A servo motor's front ball bearing must be held in its flange from the front. This part does that, and closes most of the opening round the shaft. 10,000 a year.

Datum: the bearing's front face, forward positive, on the shaft's axis.
- Bearing outer ring: 35 mm outside, 29.5 mm inside. Only this ring may be touched.
- Flange: a 48 mm recess, its floor at -0.2 mm, with three M2 threads on a 43 mm circle, 120° apart. The recess ends at +4 mm.
- Shaft: 15 mm, turning at up to 4500 rpm. A circlip on it reaches to +1 mm and sweeps 21.5 mm.
- A customer's pulley can come down to +4.5 mm.
- Thrust from the bearing: 159 N forward.
- The front is open to workshop air and damp.

The part has to press on the outer ring and on nothing else. Its rear face is therefore hollowed to 30 mm, which leaves a land from 30 to 35 mm on the ring. The hollow is 2.4 mm deep and clears the circlip by 1.4 mm.

The ring stands 0.2 mm proud of the recess floor, so the 1.5 mm rim never bottoms, and the three screws always clamp the bearing. They share 159 N, 53 N each. The rim is 47.9 mm across and drops into the recess. Its thinness lets 1.6 mm screw heads stay below the recess's edge.

A 37 mm boss rises to 4 mm, level with that edge and 0.5 mm short of the pulley. The 16.5 mm hole leaves 0.75 mm round the shaft.

All faces are round and coaxial, so it is turned from free-cutting bar and drilled in a jig. Zinc plating protects the exposed front.

The part in OpenSCAD (millimetres):

```openscad
// Bearing retainer. Its rear face lies at z = 0, on the bearing's front face, and forward is -z.

$fn = 96;
eps = 0.01;

BREAK = 0.3;  // chamfer of small edges
PILOT_H = 3;
RECESS_D = 48;
FRONT_BEARING_AT = 1;
RETAINER_D = RECESS_D - 0.1;
RETAINER_T = 1.5;
RETAINER_BOSS_D = 37;
RETAINER_BOSS_R = 1;
RETAINER_H = PILOT_H + FRONT_BEARING_AT;
RETAINER_HOLE = 16.5;
RETAINER_SINK_D = 20.5;
RETAINER_SINK = 0.6;
RETAINER_HOLLOW_D = 30;  // room for the circlip
RETAINER_HOLLOW = 2.4;
RETAINER_PCD = 43;
RETAINER_ANGLES = [60, 180, 300];
BOARD_HOLE = 2.2;

// Half the section of a round feature, from its corners [diameter, z].
module section(profile) {
    polygon([for (p = profile) [p[0] / 2, p[1]]]);
}

// The boss's rounded front edge.
RETAINER_BOSS_EDGE = [
    for (a = [-90 : 360 / $fn : 0]) [
        RETAINER_BOSS_D - 2 * RETAINER_BOSS_R * (1 - cos(a)),
        -RETAINER_H + RETAINER_BOSS_R * (1 + sin(a))
    ]
];
RETAINER_OUTSIDE = concat(RETAINER_BOSS_EDGE, [
    [RETAINER_BOSS_D, -RETAINER_T],
    [RETAINER_D - 2 * BREAK, -RETAINER_T], [RETAINER_D, BREAK - RETAINER_T],
    [RETAINER_D, -BREAK], [RETAINER_D - 2 * BREAK, 0],
]);
RETAINER_INSIDE = [
    [RETAINER_HOLLOW_D, 0], [RETAINER_HOLLOW_D, -RETAINER_HOLLOW], [RETAINER_HOLE, -RETAINER_HOLLOW],
    [RETAINER_HOLE, RETAINER_SINK - RETAINER_H], [RETAINER_SINK_D, -RETAINER_H],
];

module retainer() {
    difference() {
        rotate_extrude()
            section(concat(RETAINER_OUTSIDE, RETAINER_INSIDE));
        for (angle = RETAINER_ANGLES)
            rotate([0, 0, angle])
                translate([RETAINER_PCD / 2, 0, -RETAINER_T - eps])
                    cylinder(d = BOARD_HOLE, h = RETAINER_T + 2 * eps);
    }
}

retainer();
```
